Eight openings in a crusher's side walls, through which axles and a wear bar are slid in, have to be shut against dust. Each opening ends in a welded block 160 mm square, with M16 threads at the corners of a 116 mm square about its centre. The opening itself is 80 mm across, round on six blocks and square on two. The axle or bar inside weighs up to 63 kg, ends 0.2 to 2 mm short of the block's face when centred, and may drift outward as the machine shakes. At 100 machines a year that comes to 800 parts, all to be interchangeable.

One flat plate does for both kinds of opening. It is 160 mm square like the block, so it overlaps an 80 mm opening by 40 mm on every side, and a fitter can see that it sits straight.

The plate also keeps the axle or bar in, so I don't use thin sheet. 12 mm S355 stays flat under four M16 bolts and takes the knocks of some 60 kg of steel that has at most 4 mm in which to gather speed.

The four holes are 18 mm on the 116 mm square, which allows for threads tapped in a welded block. Corners are rounded to 4 mm. Laser cutting gives outline and holes in one go, with no bending or machining.

The part in build123d (millimetres):

```python
"""Square cover."""

from build123d import *

CLEAR = {5: 5.5, 12: 13.5, 16: 18, 20: 22, 24: 26, 36: 37, 48: 52}
COVER_SIDE = 160
COVER_T = 12
COVER_PITCH = 116


def box(u0, u1, v0, v1, radius=0):
    return [(u0, v0, radius), (u1, v0, radius), (u1, v1, radius), (u0, v1, radius)]


def centred(w, h, radius=0, at=(0, 0)):
    return box(at[0] - w / 2, at[0] + w / 2, at[1] - h / 2, at[1] + h / 2, radius)


def drilled(places, d):
    return [(*p, d) for p in places]


COVER_BOLTS = [(u * COVER_PITCH / 2, v * COVER_PITCH / 2) for u in (-1, 1) for v in (-1, 1)]


def outline(corners):
    """A face through corners (u, v) or (u, v, radius)."""
    points = [c[:2] for c in corners]
    if sum(a[0] * b[1] - b[0] * a[1] for a, b in zip(points, points[1:] + points[:1])) < 0:
        points.reverse()
    with BuildSketch() as face:
        Polygon(*points, align=None)
        for u, v, *radius in corners:
            if any(radius):
                fillet(face.vertices().sort_by_distance((u, v, 0))[0], radius[0])
    return face.sketch


shape = centred(COVER_SIDE, COVER_SIDE, 4)
thickness = COVER_T
holes = drilled(COVER_BOLTS, CLEAR[16])
windows = ()

face = outline(shape) if isinstance(shape, list) else shape
openings = [outline(w) for w in windows]
with BuildPart() as piece:
    with BuildSketch():
        add(face)
        for opening in openings:
            add(opening, mode=Mode.SUBTRACT)
        for u, v, d in holes:
            with Locations((u, v)):
                Circle(d / 2, mode=Mode.SUBTRACT)
    extrude(amount=thickness)

result = piece.part
```
